An air piston in a 30 mm bore must stop softly at both ends of its stroke. One ring sits round a boss on the piston, 20.3 mm at its root and widening by 15 degree flanks; another sits in a recess of the end cover, 26.7 mm at its floor and narrowing likewise. Both seats are 1.3 mm deep. The same ring should fit both, which makes 2,000 a year. Inside it, a nut 18.5 mm across corners must pass. Metal may meet only after 1.2 mm of give. The piston arrives at 200 mm/s with 0.8 kg and up to 525 N behind it. Unthrottled at 8 bar, a stroke can bring just under 3 J, which the ring must also take. Air has to reach the whole piston face while it rests on the ring.

The throttled blow is small: 0.02 J of motion, plus at most 525 N x 1.2 mm = 0.63 J of thrust. The unthrottled stroke, at just under 3 J, is the harder blow. The ring is estimated to take 4 J before metal meets, which is to be tested.

Its section is a trapezoid, 3.5 mm wide at the base and 2.5 mm high, so it stands 1.2 mm out of either seat. Both flanks lean by 15 degrees. The inner one snaps over the piston's boss and the outer one into the cover's recess, so one mould serves both places without glue.

TPU of 95 Shore A is stiff enough to hold in the dovetail. At full thrust the narrow face sees 525 / 134 mm² = 3.9 MPa. Four radial grooves, 3 mm wide and 0.5 mm deep, let air past that face. The mould parts at the wide base, so the flanks act as draft.

CAD program (FreeCAD, mm):

```python
"""Bumper."""

import math

import FreeCAD as App
import Part
from FreeCAD import Vector

OVERRUN = 1.2  # at each end, as far as a bumper can give before metal meets
PISTON_BOSS_L = 1.3
BUMPER_D = 27
BUMPER_BORE = 20
BUMPER_H = PISTON_BOSS_L + OVERRUN  # by estimate it takes 4 J before metal meets, still to be tested; an unthrottled stroke at 8 bar brings under 3
DOVETAIL = 15  # the bumper's flanks; it snaps over the piston's boss, or into the closure
BUMPER_GROOVES, BUMPER_GROOVE_W, BUMPER_GROOVE_H = 4, 3, 0.5

inset = BUMPER_H * math.tan(math.radians(DOVETAIL))
bumper = Part.makeCone(BUMPER_D / 2, BUMPER_D / 2 - inset, BUMPER_H)
bumper = bumper.cut(Part.makeCone(BUMPER_BORE / 2, BUMPER_BORE / 2 + inset, BUMPER_H))

# The grooves let the air reach the whole piston while it lies on the ring
groove_l = BUMPER_D - BUMPER_BORE
groove = Part.makeBox(
    groove_l, BUMPER_GROOVE_W, BUMPER_GROOVE_H,
    Vector((BUMPER_D + BUMPER_BORE) / 4 - groove_l / 2, -BUMPER_GROOVE_W / 2, BUMPER_H - BUMPER_GROOVE_H),
)
for i in range(BUMPER_GROOVES):
    angle = (180 + i * 360) / BUMPER_GROOVES
    bumper = bumper.cut(groove.rotated(Vector(0, 0, 0), Vector(0, 0, 1), angle))

result = bumper
Part.show(result)
```
